A metal lid on a motor must keep fine dust from the electronics below it. The seal between lid and pad is yours to design.

- The lid has a rebate 0.8 mm deep, whose lip bears on a flat pad. Its outline is a cross, 83 mm across, with arms 54.6 wide. The outer corners have a radius of 2 mm, the inner ones 7 mm.
- At the screws, (38.6, 24.6) from the centre as seen from above the lid, and every 90° from there, metal stays to a radius of 3.3 mm and on out to the lip.
- On the straight sides the rebate's ledge is 1.5 mm wide and open toward the inside. Within 1.5 mm of the pad, other parts inside keep to a radius of 32 mm.
- The lid is put on by hand, upside down to how it was prepared, so the seal mustn't fall out.
- About 100 °C. The lid is opened for service.
- 3,000 a year.

The lip sets the working height at 0.8 mm, so thickness alone decides the squeeze. A 1 mm sheet gives 20%, enough to follow the pad without holding the lid off its metal seat.

EPDM stands the heat. The sheet is self-adhesive on one side and sticks to the lid while that is turned over. Each arm has a screw at only one of its corners, so the ring fits one way up only: the adhesive belongs on the program's top face, z = 1 mm. A flat ring like this is cut with a steel-rule die.

I keep its edge 0.2 mm inside the rebate, so that it drops in by hand. On the straight sides the strip is 2 mm wide and overhangs the ledge by 0.7 mm. Squeezed rubber needs somewhere to go, and it can spread inward there. The outline is cut away round each screw, and the ring passes inside all four, so no screw hole opens into the sealed room.

CAD program (CadQuery, mm):

```python
"""Cover gasket, seen from above the lid: z = 0 lies on the pad, the top face sticks to the lid."""

import math
import cadquery as cq

COVER_W, COVER_ARM, COVER_NOTCH_R, COVER_CORNER_R = 85, 56.6, 6, 3
GASKET_FREE = 1
GASKET_PLAY = 0.2
COVER_LIP, COVER_FOOT_R = 1, 3.3  # round the rebate the cover bears on the pad
COVER_WALL = 2.5
GASKET_EDGE = 3.2
COVER_SCREW_AT = (38.6, 24.6)
SCALLOP_R = 4.3


def turned(point, degrees):
    """A point of the cross-section, turned about the motor's axis."""
    c, s = math.cos(math.radians(degrees)), math.sin(math.radians(degrees))
    return point[0] * c - point[1] * s, point[0] * s + point[1] * c


def reach(edge):
    center = edge.Center()
    return max(abs(center.x), abs(center.y))


def cover_room(wall):
    """The inside of the cover, which passes round its four screw columns."""
    far, near, (x, y) = COVER_W / 2 - wall, COVER_ARM / 2 - wall, COVER_SCREW_AT
    column = SCALLOP_R + COVER_WALL - 0.3
    quarter = [(far, -near), (far, y - column), (x - SCALLOP_R, y - column), (near, near + 3.5)]
    return (
        cq.Workplane("XY")
        .polyline([turned(p, 90 * k) for k in range(4) for p in quarter])
        .close()
        .extrude(GASKET_FREE)
        .edges("|Z")
        .filter(lambda e: reach(e) < far - 0.1)
        .fillet(4)
        .edges("|Z")
        .filter(lambda e: reach(e) > far - 0.1)
        .fillet(2)
    )


def cover_notches(radius):
    """The corners cut away to that radius round each screw."""
    notch = (
        cq.Workplane("XY")
        .box(14, 14, GASKET_FREE, centered=False)
        .edges("|Z")
        .fillet(radius)
        .translate((COVER_SCREW_AT[0] - radius, COVER_SCREW_AT[1] - radius, 0))
    )
    return [notch.rotate((0, 0, 0), (0, 0, 1), 90 * k) for k in range(4)]


def gasket_seat(play=0):
    inset = COVER_LIP + play
    width, arm = COVER_W - 2 * inset, COVER_ARM - 2 * inset
    seat = (
        cq.Workplane("XY")
        .rect(width, arm)
        .extrude(GASKET_FREE)
        .union(cq.Workplane("XY").rect(arm, width).extrude(GASKET_FREE))
        .edges("|Z")
        .filter(lambda e: reach(e) < arm / 2 + 0.1)
        .fillet(COVER_NOTCH_R + inset)
        .edges("|Z")
        .filter(lambda e: reach(e) > width / 2 - 0.1)
        .fillet(COVER_CORNER_R - inset)
    )
    for notch in cover_notches(COVER_FOOT_R + play):
        seat = seat.cut(notch)
    return seat


result = gasket_seat(GASKET_PLAY).cut(cover_room(GASKET_EDGE))
```
